- Turns a track's sprocket from a chain wheel. Datum: the track's centre line, outward positive, mm.
- Sprocket hub from -14 to 42, bore 25, with an 8 mm keyway and a 1.5 mm chamfer at the bore's inner end. A sleeve fills 42 to 91.7.
- Two flange bearings, bore 25: inner rings from 91.7 to 125.8 on each side, middles at 106.
- Chain wheel hub from 125.8 to 166.8, bore 25, with an 8 mm keyway.
- Torque 145 N m, peak 265, at 52 rpm. Chain pull up to 4,560 N at 130, steeply upward; track pull up to 1,540 N at 0, forward; ground load up to 2,110 N at 0, upward.
- Hub, sleeve, outer bearing and chain wheel must be held endwise and come off outward.
- Room: from -140 to 178, including whatever holds the stack.
- Mud and water. 100 a year.

Hub, bearings and chain wheel have 25 mm bores, so the shaft is 25 mm too, turned 0.02 mm under to let the parts slide. The only larger place is a 32 mm collar from -44 to -14. Hub, sleeve, bearing ring and chain wheel stack against it, and one M10 button-head screw in the outer end clamps them all through a cap, 34 mm across and 5 mm thick, that spans the chain wheel's bore. Cap and head end at 177.3. The shaft ends at 166, 0.8 mm short of the chain wheel, so the screw pulls on the stack.

The weakest section is the outer end of the hub's keyway. There 265 N m gives 95 MPa of shear. Chain and track together bend it with up to 127 N m, about 100 MPa; the ground load bends it against the chain. The combined stress is near 195 MPa. Normalised C45 of this thickness yields at about 305.

Both keyways are 8 mm wide and in line, so they are milled in one clamping. Shoulder radii of 1.5 mm ease the steps at the collar.

The model, in OpenSCAD:

```openscad
// Drive shaft. The screw in its outer end draws hub, spacer, the outer bearing's ring and the chain sprocket against its collar.

$fn = 96;
eps = 0.01;

PITCH = 1.5;  // M10
KEY_W = 8;
KEY_H = 7;
KEY_SEAT = 4;
SHAFT_D = 25;
SHAFT_FIT = 0.02;
HUB_FROM = -14;
HUB_KEY_L = 50;
SQUARE_KEY_L = 40;
COLLAR_D = 32;
SHOULDER_L = 30;
SHOULDER_R = 1.5;
UCF_TOP = 35.8;
HOUSING_W = 180;
BAR_TAP = 20;
CHAIN_HUB_L = 41;
CHAIN_SEAT = HOUSING_W / 2 + UCF_TOP;  // the large sprocket lies against the outer flange unit's inner ring
CHAIN_HUB_END = CHAIN_SEAT + CHAIN_HUB_L;
SHAFT_FROM = -128;
SHAFT_TO = 166;
SQUARE_KEY_X = (CHAIN_SEAT + CHAIN_HUB_END) / 2;
HUB_KEY_X = 16;

r = (SHAFT_D - SHAFT_FIT) / 2;
collar = COLLAR_D / 2;
back = HUB_FROM - SHOULDER_L;

// Points of a quarter arc about (x, y), clockwise from angle start.
function quarter(x, y, radius, start, steps = 24) =
    [for (i = [0:steps])
        let (a = start - 90 * i / steps)
        [x + radius * cos(a), y + radius * sin(a)]];

// The room of a blind thread that goes down from z = 0, with its lead-in and its tap-drill hole.
module tapped(d, pitch, depth) {
    core = (d - pitch) / 2;
    bottom = depth + 4 * pitch;
    rotate_extrude()
        polygon([
            [0, eps], [d / 2 + 0.5, eps], [d / 2 + 0.5, 0], [d / 2, -0.5],
            [d / 2, -depth], [core, -depth], [core, -bottom],
            [0, -bottom - core * tan(20)]
        ]);
}

module keyway(z, length) {
    translate([SHAFT_D / 2 - KEY_SEAT, 0, z])
        rotate([90, 0, 90])
            linear_extrude(KEY_H)
                hull()
                    for (side = [-1, 1])
                        translate([0, side * (length - KEY_W) / 2])
                            circle(d = KEY_W);
}

module shaft() {
    difference() {
        rotate_extrude()
            polygon(concat(
                [[0, SHAFT_FROM], [r - 1, SHAFT_FROM], [r, SHAFT_FROM + 1]],
                quarter(r + SHOULDER_R, back - SHOULDER_R, SHOULDER_R, 180),
                [[collar, back], [collar, HUB_FROM]],
                quarter(r + SHOULDER_R, HUB_FROM + SHOULDER_R, SHOULDER_R, 270),
                [[r, SHAFT_TO - 1], [r - 1, SHAFT_TO], [0, SHAFT_TO]]
            ));
        keyway(HUB_KEY_X, HUB_KEY_L);
        keyway(SQUARE_KEY_X, SQUARE_KEY_L + KEY_W);
        translate([0, 0, SHAFT_TO])
            tapped(10, PITCH, BAR_TAP);
    }
}

shaft();
```
